The two front wheels of a 250 kg robot hang on a crossbeam that swings ±12° about a lengthwise pin, and at worst the robot's whole weight rests on that pin. From the pin's axis: a welded-in bearing boss, 49.8 mm across and 46 mm long, sits between fork plates 53 mm apart; the wheels' mounting plates are welded on 170 mm to each side, and the tyres' middles lie at 268 mm; overhead a fixed plate, its underside 59 mm up and its rim 85 mm out, is to stop the swing at 12°. Each wheel's drive reacts with up to 120 Nm about its axle, its 7 mm cable must leave upward through a sealed M12 gland, and ten beams are needed a year.

The beam is bent by the wheels' load and twisted by their drives, which calls for a closed section. I take steel box section of 40 × 80 × 4 mm, upright, sawn to 340 mm and drilled. Mild steel S235 welds well to boss and end plates.

The stop sets the height. At 12° the overhead plate's rim stands 59 × cos 12° - 85 × sin 12° = 40 mm from the beam's middle line, so a beam 80 mm high meets it just there. The width of 40 mm passes between the fork plates and lets the boss stand out 3 mm at each side.

Each wheel carries half of 2,450 N, which makes 1,225 × 0.268 = 328 Nm at the pin. With the 50 mm hole for the boss taken off, the section has 14,100 mm³ and sees 23 MPa. The drive's twist adds about 6 MPa of shear. Two 12 mm holes in the top, 125 mm from the middle, take the glands, and the cables run inside the box.

The model, in CadQuery:

```python
"""Front beam."""

import cadquery as cq

HALF_TRACK = 268
GLAND_THREAD = 12


def box_section(w, h, wall, r, length):
    """A rectangular tube along y, with r as its outer corner radius."""
    outer = cq.Workplane("XY").box(w, length, h).edges("|Y").fillet(r)
    inner = cq.Workplane("XY").box(w - 2 * wall, length, h - 2 * wall).edges("|Y").fillet(r - wall)
    return outer.cut(inner)


CARRIER_BACK = -88
BOSS = (50, 41, 46)
BEAM = (40, 80, 4, 8)
END_PLATE = 10
LEVER_FACE = HALF_TRACK + CARRIER_BACK  # y of the faces that the wheel drives bolt to
BEAM_GLAND = 125

boss_hole = cq.Workplane("YZ").circle(BOSS[0] / 2).extrude(BEAM[0] / 2, both=True)
gland_holes = (
    cq.Workplane("XY", origin=(0, 0, BEAM[1] / 2))
    .pushPoints([(0, -BEAM_GLAND), (0, BEAM_GLAND)])
    .circle(GLAND_THREAD / 2)
    .extrude(-BEAM[2])
)

result = (
    box_section(*BEAM, length=2 * (LEVER_FACE - END_PLATE))
    .cut(boss_hole)
    .cut(gland_holes)
)
```
